Over a finger joint, a hollow air-driven element must lengthen to curl the finger and shorten to straighten it, working 10 mm above a cloth backing that keeps its length. It connects two HDPE spigots, 7.3 mm across and 3 mm long, whose tips stand 16.8 mm apart on the axis and 32° out of line at mid-stroke, 11.2 mm apart at the straight finger and about 20 mm at full curl; the brackets round them have an 8 mm bore, with notches 2.2 mm wide and 1.1 mm deep on the cloth side, reaching 5.7 mm from the axis, to set its bending plane. At the straight finger it must still pull with 4 N at -55 kPa, and at full curl push with 8 N at +105 kPa, within the finger's 22 mm width; 220,000 are needed a year.

The pull at the straight finger sets the size. With 1.1 N lost in the folds, 5.1 N / 0.055 N/mm² asks for 93 mm². Crests of about 15 mm and 9 mm roots give some 104 mm² there.

The material is a polyolefin elastomer, a soft ethylene copolymer of 90 Shore A and 40 N/mm², which blow moulds and welds to HDPE spigots. Ordinary LDPE, at some 200 N/mm², would be five times as stiff and take 5.6 N of the 5.7 N pull. It is moulded at mid-stroke, bent by 32°, so it is squeezed by only 5.6 mm at the straight finger. Four folds suffice: at 20 mm long, each takes 5 mm of its 7.6 mm unfolded length.

The mean wall is 0.4 mm. The rate of 0.2 N/mm relies on its being blown thick at the roots and thin at the crests, about 0.7 and 0.1 mm; burst, cycling and squirm need tests.

The 8 mm cuffs have a 7.2 mm bore and stretch slightly over the spigots, to about 8.1 mm outside. The hot jaws that weld them there close them to 8 mm again, to fit the brackets. A 2 mm wide lug under each lies in the bracket's notch, so the bend can't roll sideways.

The model, in FreeCAD:

```python
"""Joint bellows."""

import math

import FreeCAD as App
import Part
from FreeCAD import Vector


def sin(degrees):
    return math.sin(math.radians(degrees))


def cos(degrees):
    return math.cos(math.radians(degrees))


def tan(degrees):
    return math.tan(math.radians(degrees))


CHAIN_HEIGHT = 10  # from the cloth to the bellows' axis
FOLDS, CREST_D, ROOT_D, BELLOWS_WALL = 4, 15.2, 9, 0.4
CREST_LAND, ROOT_LAND, CUFF, CUFF_D, RIM_BEVEL = 0.6, 0.3, 3, 8, 59
STRAIGHT_L = 14
BELLOWS = {"Joint bellows": (16.8, 32)}
CLOCK_L = 0.9
CLOCK_W = 2
CLOCK_R = 5.3
CUFF_BORE = CUFF_D - 2 * BELLOWS_WALL


def pos(x, y, z):
    return App.Placement(Vector(x, y, z), App.Rotation())


def rot(axis, angle):
    return App.Placement(Vector(0, 0, 0), App.Rotation(axis, angle))


def arc(length, angle, height=0.0):
    """The move along a curve that bends toward the hand; length counts at that height over the cloth."""
    radius = length / math.radians(angle) - height
    return pos(0, 0, -radius) * rot(Vector(0, 1, 0), angle) * pos(0, 0, radius)


ON_AXIS = pos(0, 0, CHAIN_HEIGHT)
ACROSS = rot(Vector(1, 1, 1), 120)  # turns x to y, y to z and z to x


def bellows_end(kind, side):
    """The frame on the axis at the root of a cuff, with x toward its rim."""
    length, angle = BELLOWS[kind]
    return arc(side * length / 2, side * angle / 2, CHAIN_HEIGHT) * ON_AXIS * rot(Vector(0, 0, 1), 90 - 90 * side)


def bellows_rings(kind, wall=0.0, neck=0.0):
    """The circle at each edge of the folds, about the bellows' middle, on the outside or one wall further in; neck lengthens the cuffs."""
    length, angle = BELLOWS[kind]
    pitch, root = length / FOLDS, ROOT_D / 2

    def ring(s, radius, shift=0, lift=0):
        circle = Part.Wire(Part.makeCircle(radius))
        circle.Placement = arc(s - length / 2, angle * (s / length - 0.5), CHAIN_HEIGHT) * pos(shift, 0, CHAIN_HEIGHT + lift) * ACROSS
        return circle

    # All kinds have the same flank, and so the same rate. The folds open on the outside of a bend and close on its inside; the wall stays the same
    straight_run, run = ((each / FOLDS - CREST_LAND - ROOT_LAND) / 2 for each in (STRAIGHT_L, length))
    crest = root + math.sqrt((CREST_D / 2 - root) ** 2 + straight_run**2 - run**2)
    spread = crest * math.radians(angle) / length
    closed, flank, opened = (math.degrees(math.atan2(crest - root, run * (1 + side * spread))) for side in (-1, 0, 1))
    toe, land = wall * sin(flank), 0.45 * CREST_LAND * (1 - spread)
    low, high = (crest - (wall - land * sin(slope)) / cos(slope) for slope in (closed, opened))
    rings = []
    for middle in ((k + 0.5) * pitch for k in range(FOLDS)):
        sides = []
        for side in (-1, 1):
            foot, top = middle + side * (pitch - ROOT_LAND) / 2, middle + side * CREST_LAND / 2
            if wall:
                sides.append([
                    ring(foot, root - wall, -side * toe / 3),
                    ring(foot, root - wall * cos(flank), -side * toe),
                    ring(top, (low + high) / 2, -side * land, (high - low) / 2),
                ])
            else:
                sides.append([ring(foot, root), ring(top, crest)])
        rings += sides[0] + sides[1][::-1]
    cuff, bore = (CUFF + neck, -wall), CUFF_D / 2 - wall
    return [*(ring(0, bore, -out) for out in cuff), *(rings[1:-1] if wall else rings), *(ring(length, bore, out) for out in cuff[::-1])]


def clock_lug(wall=0.0):
    """The lug at the root of a cuff, from the end fold's flank to the bracket's notch."""
    width = CLOCK_W - 2 * wall
    height = CLOCK_R - CUFF_BORE / 2 + 0.3 - wall if wall else CLOCK_R - CUFF_D / 2 + 0.2
    lug = Part.makeBox(CLOCK_L + 1 - wall, width, height, Vector(-1, -width / 2, wall - CLOCK_R))
    return lug.makeFillet(0.7 - wall, [e for e in lug.Edges if e.BoundBox.ZLength > height / 2])


def bellows_body(kind, wall=0.0, neck=0.0):
    """The bellows as a solid, or the room that lies one wall further in."""
    folds = Part.makeLoft(bellows_rings(kind, wall, neck), True, True)
    lugs = [clock_lug(wall).transformed(bellows_end(kind, side).toMatrix()) for side in (-1, 1)]
    return folds.multiFuse(lugs)


def make_bellows(kind):
    outside, inside = bellows_body(kind), bellows_body(kind, BELLOWS_WALL, 1)
    facing = Part.makeCone(
        CUFF_D / 2 - 1,
        CUFF_D / 2 + 0.5,
        1.5 / tan(RIM_BEVEL),
        Vector(CUFF - 1 / tan(RIM_BEVEL), 0, 0),
        Vector(1, 0, 0),
    )
    facings = [facing.transformed(bellows_end(kind, side).toMatrix()) for side in (-1, 1)]
    return outside.cut([inside, *facings]).removeSplitter()


result = make_bellows("Joint bellows")
Part.show(result)
```
